The plastic hood of a fogger's basin is taken off by hand for cleaning, and must seal again each time. This part spreads the pressure of the thumb screws over the hood's flange. Datum: centre of the flange, in mm.

- Flange: 228 × 288, corners 16. Fan, valve and fog neck stand on the hood inside the sealed edge.
- Foam gasket below the flange: its inner edge is 190 × 250, corners 27. It needs about 0.05 N/mm² to reach its working thickness.
- Eight posts pass through the flange and end level with its top, 8 across, with M4 threads: (±105, −110), (±105, 0), (±105, 110), (0, ±135).
- The posts, not the user's hand, must set the squeeze.
- Disinfectant mist; 500 a year.

Eight screws up to 110 mm apart would press a soft flange only near themselves, so the part is a stiff ring over the whole gasket. It has the flange's outline, and its opening of 190 × 250 mm matches the gasket's inner edge, which leaves the hood's fittings free.

The ring is 19 mm wide and is cut from 3.04 mm 316 sheet. The gasket pushes back with 0.05 × 19 = 0.95 N/mm. The longest run from screw to screw goes round a corner, 25 + 105 = 130 mm. Taken as straight between fixed ends, it bends by 0.95 × 130⁴ / (384 × 193,000 × 44.5) = 0.08 mm, which the foam does not notice.

The holes are 4.5 mm, smaller than the 8 mm posts. The ring therefore lands on the posts' ends, and further tightening cannot crush the gasket.

Laser cutting makes the whole part without a bend or a tool. It leaves the edges sharp, and the user lifts the ring off at each cleaning, so all edges are broken by 0.3 mm before the ring is passivated. This widens the holes' mouths to 5.1 mm, which the 8 mm posts still carry. Passivated 316 needs no coating that screw heads would wear off; hypochlorous acid may still pit it, so that is to be tested.

The part in build123d (millimetres):

```python
"""Clamp frame."""

from build123d import *

CLEAR = {3: 3.4, 4: 4.5, 5: 5.5, 6: 6.6, 8: 9.2, 10: 10.5}
BASIN_W = 184
BASIN_L = 244
BASIN_R = 24
FLANGE_W = 228
FLANGE_L = 288
FLANGE_R = 16
FLANGE_HOLE = 8.5
GASKET_OPENING = (BASIN_W + 6, BASIN_L + 6, BASIN_R + 3)
BASIN_POSTS = [*[(x, y) for y in (-110, 0, 110) for x in (-105, 105)], (0, -135), (0, 135)]
CLAMP_FRAME_T = 3.04
EDGE_BREAK = 0.3  # chamfer on all edges, as the ring is lifted off by hand


def flange_outline(hole=FLANGE_HOLE):
    with BuildSketch() as outline:
        RectangleRounded(FLANGE_W, FLANGE_L, FLANGE_R)
        with Locations(*BASIN_POSTS):
            Circle(hole / 2, mode=Mode.SUBTRACT)
    return outline.sketch


with BuildPart() as frame:
    with BuildSketch():
        add(flange_outline(CLEAR[4]))
        RectangleRounded(*GASKET_OPENING, mode=Mode.SUBTRACT)
    extrude(amount=CLAMP_FRAME_T)
    chamfer(frame.edges().group_by(Axis.Z)[0] + frame.edges().group_by(Axis.Z)[-1], EDGE_BREAK)

result = frame.part
```
